At one end of a plasma table's bed the first row of slats is left open in the middle. I want a short one on each side, 60 a year, to hold up at least 450 mm of the sheet's width.

The datum is the middle of the slat's underside. A 3 mm comb crosses there, 14.6 degrees off square. The slat stands in its slot, which is 3.9 mm wide with its floor at the datum. The comb's foot lies 27 to 30 mm below the datum and reaches 31 mm to one side, measured along the slat. The sheet lies 100 mm above the datum.

Behind the slat is an upright steel plate, 170 mm wide, from 30 to 90 mm below the datum. It has four M6 threads, 71 mm either side and 49.5 and 70.5 mm down. The table's side wall leaves about 380 mm from the middle.

A 20 mm sheet, which overhangs it, puts up to about 350 N on it. The torch cuts into it, so it is replaced often.

This piece is a consumable, so it should be one cheap flat blank. It is laser cut from 2.5 mm hot-rolled S235 and left bare, since paint would burn and block the cutting current.

The strip is 520 mm long and 100 mm high. A flat strip standing in a single slot would fall over, so it needs a hold of its own. Two legs reach 85 mm down to the plate behind and take two M6 bolts each, through 6.6 mm holes.

The legs start 36 mm from the middle and end at 85 mm, flush with the plate's sides. The 72 mm gap between them straddles the comb: its foot reaches 31 mm, so almost 5 mm stays free.

The load of 350 N is small for a strip 100 mm high. That height is there to be burnt away before the slat must be changed. The long edges are broken 0.3 mm by hand, because people lift these pieces out.

CAD program (build123d, mm):

```python
"""Short slat."""

from collections import namedtuple
from functools import cache
from build123d import *

NX = (-1, 0, 0)
PZ = (0, 0, 1)
BOTH = (-1, 1)
UNDER = (Align.CENTER, Align.CENTER, Align.MAX)
Holes = namedtuple("Holes", "at way d depth kind blind recess sink pitch", defaults=("drill", False, None, None, None))
PITCH = {3: 0.5, 4: 0.7, 5: 0.8, 6: 1, 8: 1.25, 10: 1.5, 12: 1.75}
EDGE_BREAK, LONG_EDGE = 0.3, 35  # sheets too large to tumble are deburred by hand at the bench, so no machine has a step for it
MODULE_Z, PROFILE_H = 374, 64
BRACKET_BOLT = 39
BOLT_PAIR = 10.5
GUIDE_BOLT_Z = [MODULE_Z - BRACKET_BOLT, MODULE_Z + PROFILE_H + BRACKET_BOLT]
CROSS_H = 60
CROSS_TOP = 450
CROSS_PLATE = (60, 170, 8)
CROSS_PLATE_Z = sum(GUIDE_BOLT_Z) / 2
CROSS_PLATE_HOLES = Holes([(s * BOLT_PAIR, z - CROSS_PLATE_Z, CROSS_PLATE[2]) for z in GUIDE_BOLT_Z for s in BOTH], PZ, 6, CROSS_PLATE[2], "tap")
SLAT_TOP = 580
SLAT_H = 100
SLAT_T = 2.5
STUB_L = 520  # the first row has only a short strip on each side, in a comb
STUB_LEG, STUB_GAP = 85, 72  # its legs straddle the comb and are bolted to the plate behind
CROSS_Z = CROSS_TOP - CROSS_H / 2
STUB_HOLES = Holes([(-SLAT_T / 2, y, CROSS_Z + x - SLAT_TOP + SLAT_H) for x, y, _ in CROSS_PLATE_HOLES.at], NX, 6.6, SLAT_T)


def break_edges(sheet, t, size):
    """Chamfers both sides of each long cut of a sheet t thick; a size of 0 leaves it as it comes from the laser."""
    raw = []
    for face in sheet.faces():
        sides = [edge for edge in face.edges() if abs(edge.length - t) > 0.01]
        if len(face.edges()) - len(sides) == 2 and sum(edge.length for edge in sides) > 2 * LONG_EDGE:
            raw += sides
    if size:
        chamfer(raw, size)


def patch(x, y, radius=0, mode=Mode.ADD):
    with Locations((sum(x) / 2, sum(y) / 2)):
        if radius:
            RectangleRounded(abs(x[1] - x[0]), abs(y[1] - y[0]), radius, mode=mode)
        else:
            Rectangle(abs(x[1] - x[0]), abs(y[1] - y[0]), mode=mode)


def facing(point, way):
    return Plane(point, z_dir=way).location


def drill(*sets):
    for holes in sets:
        with Locations(*[facing(p, holes.way) for p in holes.at]):
            Cylinder(holes.d / 2, holes.depth, align=UNDER, mode=Mode.SUBTRACT)
            if holes.blind and holes.kind == "tap":
                Cylinder((holes.d - PITCH[holes.d]) / 2, holes.depth + 2 * PITCH[holes.d], align=UNDER, mode=Mode.SUBTRACT)
            if holes.blind and holes.kind == "ream":
                Cylinder(round(holes.d - 0.2, 1) / 2, holes.depth + 1, align=UNDER, mode=Mode.SUBTRACT)
            if holes.recess:
                Cylinder(holes.recess[0] / 2, holes.recess[1], align=UNDER, mode=Mode.SUBTRACT)
            if holes.sink:
                Cone(1, holes.sink / 2, holes.sink / 2 - 1, align=UNDER, mode=Mode.SUBTRACT)


@cache
def make_short_slat(edge_break=EDGE_BREAK):
    with BuildPart() as slat:
        with BuildSketch(Plane.YZ):
            patch((-STUB_L / 2, STUB_L / 2), (0, SLAT_H))
            for s in BOTH:
                patch((s * STUB_GAP / 2, s * CROSS_PLATE[1] / 2), (-STUB_LEG, 0))
        extrude(amount=SLAT_T / 2, both=True)
        drill(STUB_HOLES)
        break_edges(slat, SLAT_T, edge_break)
    return slat.part


result = make_short_slat()
```
